Please design the hollow motor shaft of a robot joint. It turns at up to 5,000 rpm and sees 0.5 N m at worst. Datum is the rear face of the gear's cam; distances run rearward unless I say otherwise.

- Cam: 18 mm bore, 4 mm long, in front of the datum; it must not slip. Inside it, at the same height, lies a 10 × 15 × 4 bearing.
- A 10 mm tube turns in that bearing and runs back through the whole shaft.
- Fixed plate with a 19.4 mm bore from 0.7 to 1.5. Gear grease should stay in front of it.
- Bearings 15 × 21 × 4 at 1.5 to 5.5 and 12.5 to 16.5; the front one takes thrust. Magnet rotor, 15.04 mm bore for gluing, between them.
- Brake disc, 20.55 to 21.55, with a bore 13.63 mm across two flats.
- Encoder hub: M13 × 0.5 over the last 2.2 mm, then a 13 mm pilot; it seats at 21.85 and ends at 25.7.

We build 2,000 a year.

Torque decides nothing here: 0.5 N m makes 1.1 MPa in the 14.7 mm undercut. Fits decide. I use heat-treated 42CrMo4, because steel grows with the cam and bearing rings when warm and keeps their press fits. The shaft is turned, its flats are milled, and journal and cam seat are ground in one holding so that they run true to each other.

The journal is 15.01 mm and the cam seat 18.02, both for pressing. The bore is 10.6 mm, 0.3 mm clear of the tube, and opens in front for the small bearing, where the wall is 1.5 mm.

A 16.8 mm shoulder stops the front bearing's inner ring, with an undercut so that the ring seats fully. Ahead of it a 19.1 mm collar leaves a 0.15 mm gap in the plate, which holds grease back without drag.

The flats are 13.6 mm apart. The thread is 2.9 mm long, 0.7 more than the hub's, so the hub reaches its shoulder first.

The model, in CadQuery:

```python
"""Rotor shaft. Heights (_z) run forward from the joint's rear face; the finished part has its origin at the cam's rear face, with Z forward."""

from math import dist
import cadquery as cq

lead_in = 0.3
edge = 0.2
seat_play = 0.02  # the encoder hub's pilot, and the small bearing's seat
ring_grip = 0.01  # rotor bearings
pin_grip = 0.02  # cam
cam_z = 41.6
cam_h = 4
cam_bore_d = 18
board_t = 1
standoff_h = 4
encoder_standoff_h = 5
brake_standoff_h = 6
interface_z = 4.2
drive_z = interface_z + board_t + standoff_h
encoder_z = drive_z + board_t + encoder_standoff_h
brake_z = encoder_z + board_t + brake_standoff_h
air_gap = 0.15  # between the brake's armature and its magnet
armature_t = 1
armature_z = brake_z - air_gap - armature_t
disc_t = 1
disc_z = armature_z - disc_t
shaft_d = 15  # bearing 6702
shaft_bore_d = 10.6
shoulder_z = 40.1
shoulder_d = 16.8  # a 6702 asks for 16.6
undercut_d = 14.7
undercut_w = 0.8
collar_d = 19.1
flats_af = 13.6
flats_top_z = armature_z + 0.5
shaft_step_z = disc_z - 0.3
shaft_end_z = 15.9
shaft_end_d = 13  # M13 x 0.5, then the hub's pilot
tube_bearing_d = 15
tube_seat_d = tube_bearing_d + seat_play
tube_bearing_z = cam_z


def corners(points):
    """(radius, height) points; a third number chamfers that corner."""
    out = []
    for k, (r, z, *cut) in enumerate(points):
        if not cut:
            out.append((r, z))
            continue
        for other in (points[k - 1], points[(k + 1) % len(points)]):
            share = cut[0] / dist((r, z), other[:2])
            out.append((r + (other[0] - r) * share, z + (other[1] - z) * share))
    return out


def half_section(points, base=0):
    """The sketch to revolve, with the piece's origin at height base."""
    return cq.Workplane("XZ").polyline([(r, z - base) for r, z in corners(points)]).close()


cam_top_z = cam_z + cam_h
journal_d, cam_seat_d = shaft_d + ring_grip, cam_bore_d + pin_grip
rotor_shaft_section = [
    (shaft_bore_d / 2, shaft_end_z, edge), ((shaft_end_d - seat_play) / 2, shaft_end_z, lead_in), ((shaft_end_d - seat_play) / 2, shaft_step_z),
    (journal_d / 2, shaft_step_z, lead_in), (journal_d / 2, shoulder_z - undercut_w), (undercut_d / 2, shoulder_z - undercut_w), (undercut_d / 2, shoulder_z),
    (shoulder_d / 2, shoulder_z), (shoulder_d / 2, shoulder_z + edge), (collar_d / 2, shoulder_z + edge, edge), (collar_d / 2, cam_z),
    (cam_seat_d / 2, cam_z), (cam_seat_d / 2, cam_top_z, lead_in), (tube_seat_d / 2, cam_top_z, lead_in),
    (tube_seat_d / 2, tube_bearing_z), (tube_bearing_d / 2 - 0.7, tube_bearing_z), (tube_bearing_d / 2 - 0.7, tube_bearing_z - edge),
    (shaft_bore_d / 2, tube_bearing_z - edge)]

shaft = half_section(rotor_shaft_section, cam_z).revolve(360, (0, 0, 0), (0, 1, 0))

# two flats drive the brake disc
flats = (
    cq.Workplane("XY", origin=(0, 0, shaft_step_z - cam_z))
    .rarray(1, flats_af + shaft_d, 1, 2)
    .rect(2 * shaft_d, shaft_d)
    .extrude(flats_top_z - shaft_step_z)
)

result = shaft.cut(flats)
```
